- The pivot on which a drone's battery latch turns by hand, and the seat of the latch's spring.
- Datum: the face of an M3 threaded insert in a nylon frame, z = 0. An M3 × 16 button-head screw clamps the pivot there.
- Up to z = 3.8 it stands in a 6.4 mm hole.
- The latch has a 6.2 mm bore up to z = 6, then a recess 12.4 mm across.
- A wave spring lies on the recess's floor: 8.5 mm inside, 12 mm outside, free height 4.5 mm, 20 N/mm. It should press with about 40 N.
- The latch must lift 0.8 mm to leave its detent, but not much more.
- Rain and spray. 100 a year.

The latch must turn freely while its screw is fully tight, so the screw clamps a shouldered bush and the latch runs on that.

The lower part is 5.94 mm across, in the latch's 6.2 mm bore. For 40 N the spring must be squeezed by 2 mm, to 2.5 mm, so the 12 mm flange starts at z = 8.5. Under the flange a step 8.2 mm across centres the spring. The step begins at z = 7.2 and stops the latch after 1.2 mm of lift: enough to leave a 0.8 mm detent, and it keeps the spring from being crushed flat.

The flange is 1 mm thick, which makes the bush 9.5 mm long and leaves 6.5 mm of the screw for the insert. I turn it from 303 stainless bar with a 3.2 mm bore, in one chucking, for a smooth pivot that does not rust.

The model, in CadQuery:

```python
"""Pivot bush."""

import cadquery as cq

PIVOT_D = 6
PIVOT_POST_D = PIVOT_D - 0.06
LATCH_FLOOR = 6
LATCH_LIFT = 1.2
LATCH_SPRING = (12, 8.5, 2.5)  # across, bore, fitted height: 40 N
LATCH_SPRING_TOP = LATCH_FLOOR + LATCH_SPRING[2]
LATCH_BUSH_L = LATCH_SPRING_TOP + 1

result = (
    cq.Workplane("XY")
    .circle(PIVOT_POST_D / 2)
    .extrude(LATCH_FLOOR + LATCH_LIFT)
    .faces("<Z")
    .edges()
    .chamfer(0.3)
    .faces(">Z")
    .workplane()
    .circle(4.1)
    .extrude(LATCH_SPRING_TOP - LATCH_FLOOR - LATCH_LIFT)
    .faces(">Z")
    .workplane()
    .circle(LATCH_SPRING[0] / 2)
    .extrude(LATCH_BUSH_L - LATCH_SPRING_TOP)
    .faces(">Z")
    .workplane()
    .hole(2 * 1.6)
)
```
